The landing rails of a spraying drone are 20 mm tubes wrapped in foam sleeves of 42 mm diameter. At each end 10 mm of bare tube sticks out past the foam. Something has to finish that end.

It must:
- close the tube against mud and water;
- keep the foam from sliding off;
- carry the craft on hard ground, so that the foam isn't worn away: 274 N on four ends;
- stay on when the rail is dragged through stubble, yet come off by hand so that the foam can be renewed;
- have no sharp edge that catches on crops or in a vehicle;
- stand sun and fertiliser.

There are four a craft, 1,200 a year.

Rubber can grip the tube, seal it and take the wear at once. EPDM stands sun and fertiliser.

The cap is 48 mm across, 3 mm proud of the foam all round, so on flat ground the craft stands on its caps, with about 70 N on each. It is 16 mm long: 10 mm over the tube and a 6 mm end that takes the knocks. The end's rim is rounded to 4 mm.

The bore is 19.4 mm, 0.6 mm under the tube, and a small ring inside narrows it to 19 mm and bites. That holds the cap in stubble, but it still twists off by hand.

A cap of 44 mm with a ring-shaped recess from the open side, which leaves walls of about 3.5 to 4.4 mm, would be quicker to cure and 10 g lighter. But it wouldn't keep the foam off the ground. The recess would lie between tube and ground, and the solid end, pressed in by 1 mm, would bear at most 30 N of the 70 N: about 60 mm² at 0.4 MPa, and a little from the thin wall.

So the cap is solid, in EPDM of 70 Shore A, with a modulus of about 5.5 MPa, and weighs about 28 g. Between tube and ground lie 14 mm of rubber. Pressed in by 2 mm, they bear on a strip 19 mm wide and about 8 mm long: 150 mm² at a mean of 0.52 MPa (⅔ × 5.5 × 2/14), or about 80 N. The cap then still stands 1 mm proud of the foam. The rail's own bend takes up to 0.7 mm of that at the foam's inner end, which leaves 0.3 mm.

A square rim at the mouth would stand 3 mm proud of the foam, where stubble can catch it. So over the 3 mm next to the mouth the cap slopes down to the foam's 42 mm. It is widest at the top of that slope, and the bore opens at the mouth, so a simple two-part mould, parted at the top of the slope, forms everything.

CAD program (FreeCAD, mm):

```python
"""Skid cap."""

import FreeCAD as App
import Part
from FreeCAD import Vector

LEG_D = 20
SKID_L = 466
FOAM_D = 42
FOAM_Y = 77
FOAM_L = 146
SKID_CAP_D, SKID_CAP_L = 48, 16
SKID_CAP_SLOPE = 3  # from the foam's diameter up to the cap's; the mould parts at its top


def half_section(points):
    """The face to revolve: (radius, z)."""
    corners = [Vector(x, 0, z) for x, z in points]
    return Part.Face(Part.makePolygon(corners + corners[:1]))


r, grip, deep = SKID_CAP_D / 2, LEG_D / 2 - 0.3, SKID_L / 2 - FOAM_Y - FOAM_L
# solid EPDM of 70 Shore A, to carry the craft clear of the foam
cap = half_section([(grip + 0.2, 0), (FOAM_D / 2, 0), (r, SKID_CAP_SLOPE), (r - 0.3, SKID_CAP_L), (0, SKID_CAP_L), (0, deep), (grip - 0.1, deep),
                    (grip, 7), (grip - 0.2, 6), (grip, 5)]).revolve(Vector(0, 0, 0), Vector(0, 0, 1), 360)  # a ring bites on the tube
cap = cap.makeFillet(4, [e for e in cap.Edges
                         if isinstance(e.Curve, Part.Circle) and abs(e.CenterOfMass.z - SKID_CAP_L) < 0.01])

result = cap
Part.show(result)
```
